A robot's fork lifts stacks of egg trays from below. Each stack rests on three of these parts, which slide into channels under the lowest tray.

- Tray: 300 mm deep. Channels: 30 mm high, 100 mm apart.
- Stack: 125 N, usually shared by three, though an uneven tray may rest on one.
- Holder: a block with a plain 10.1 mm hole 15 mm deep, then an M10 thread, then a hard stop 28 mm from the block's face.
- The free end has to find its channel without tearing pulp.
- Food surroundings, frequent washing.
- A bent one is changed on site with hand tools.
- 1,200 a year.

A straight 10 mm rod of 304 stainless is enough. A third of a stack at mid-tray gives 42 N × 150 mm / 98 mm³ = 64 MPa and a tip that sags about 1.5 mm. If one rod has to take the whole stack, it sees 191 MPa. That is about where soft 304 begins to yield, so it may stay slightly bent and is then changed. At 10 mm it also has plenty of room in the channel.

The length is 335 mm: 28 mm in the block and 307 mm outside, just past the tray's far edge. One end is threaded M10 over 14 mm and is tightened against the stop. The thread ends inside the block, so the plain shank takes the bending at the face and no thread root does.

Both ends have a 1.5 mm chamfer, which spares the pulp at one and starts the thread at the other. The rod is simply cut, chamfered and threaded, and its flats are milled.

On a rod that is round all along, a spanner finds no hold. Only gripping pliers could tighten or change it, and their teeth raise burrs that tear pulp and hold dirt. So the free end has two opposite flats, 8 mm across and 10 mm long, with their edges broken. They run out at 45°, as steep as the chamfer, so that no square step catches the pulp on the way in. Hardly any bending reaches them there.

The model, in CadQuery:

```python
"""Tine."""

import cadquery as cq

TINE_D = 10
TINE_L = 335
TINE_CHAMFER = 1.5
TINE_FLATS = (8, 10)  # across them, length; for a spanner, with their edges broken


def make_tine():
    """Its thread starts at z = 0; the flats lie at the free end and run out at 45 degrees, which spares the pulp."""
    side, foot = TINE_FLATS[0] / 2, TINE_L - TINE_FLATS[1]
    tine = (
        cq.Workplane("XY")
        .circle(TINE_D / 2)
        .extrude(TINE_L)
        .faces("<Z or >Z")
        .edges()
        .chamfer(TINE_CHAMFER)
    )
    for s in (1, -1):
        flat = (
            cq.Workplane("XZ")
            .polyline([
                (s * side, foot),
                (s * side, TINE_L + 1),
                (s * (side + 2), TINE_L + 1),
                (s * (side + 2), foot - 2),
            ])
            .close()
            .extrude(TINE_D, both=True)
        )
        tine = tine.cut(flat)
    return tine


result = make_tine()
```
